Inside a 1.4 m tall indoor robot, this column stands on a 5 mm deck plate with a single 9 mm hole on the column's axis, and carries everything above. Measured from its foot, brackets with 6.6 mm holes meet its left and right faces at 35, 95, 129 and 424 mm, cable holders meet the front and rear faces at 315 and 525 mm, and two chest plates that must stand exactly 40 mm apart meet those same faces at 680 and 756 mm. Two plates with 41 mm square openings slide down over it, drive units leave it 780 mm of height, a visitor may push with 50 N at 851 mm, and the workshop builds three a year and wants to shift brackets while wiring.

Four faces need screws at eight heights, and some of them will move. A 40 × 40 mm aluminium slot profile answers that with no drilling: nuts slide in its 8 mm slots to any height. Its width also sets the chest plates 40 mm apart and passes the 41 mm openings with 0.5 mm each side.

The push bends the foot with 50 × 0.851 = 43 N m. With the slots taken out, the section modulus is about 7,300 mm³, so the stress is near 6 MPa. Stiffness is ample too: the push moves the shoulders about 1 mm.

The bar is sawn to 767 mm, which leaves 11 mm above the top screws and stays below the drives. The profile's own 6.8 mm bore is the right drill size for M8, so the only other work is a thread 20 mm deep at the foot for one screw through the deck. For three columns a year, a saw and a tap are all the equipment this needs.

The part in CadQuery (millimetres):

```python
"""Spine."""

import cadquery as cq


def mirrored(half):
    """A whole outline from its right half."""
    return [*half, *((-u, v) for u, v in reversed(half) if u)]


DECK_Z, DECK_T = 228, 5
DECK_TOP = DECK_Z + DECK_T
SPINE, SPINE_TOP, SPINE_BORE, SLOT = 40, 1000, 6.8, (8.2, 4.3, 20, 12.2)  # 40 x 40 profile: slot mouth, lip, width, depth


def spine_outline():
    """Corners of the profile, with a T-slot in each face."""
    mouth, lip, wide, deep = SLOT
    half = SPINE / 2
    slot = [(mouth / 2, half), (mouth / 2, half - lip), (wide / 2, half - lip), (wide / 2, half - lip - 2), (mouth / 2, half - deep)]
    side = [(half, half - 2), (half - 2, half), *mirrored(slot)]
    return [(c * u - s * v, s * u + c * v) for c, s in ((1, 0), (0, 1), (-1, 0), (0, -1)) for u, v in side]


SPINE_THREAD = 20

spine = (
    cq.Workplane("XY")
    .polyline(spine_outline())
    .close()
    .extrude(SPINE_TOP - DECK_TOP)
    .faces("<Z")
    .workplane(origin=(0, 0, 0))
    .hole(SPINE_BORE)
    .faces("<Z")
    .workplane(origin=(0, 0, 0))
    .hole(8, SPINE_THREAD)
)

result = spine
```
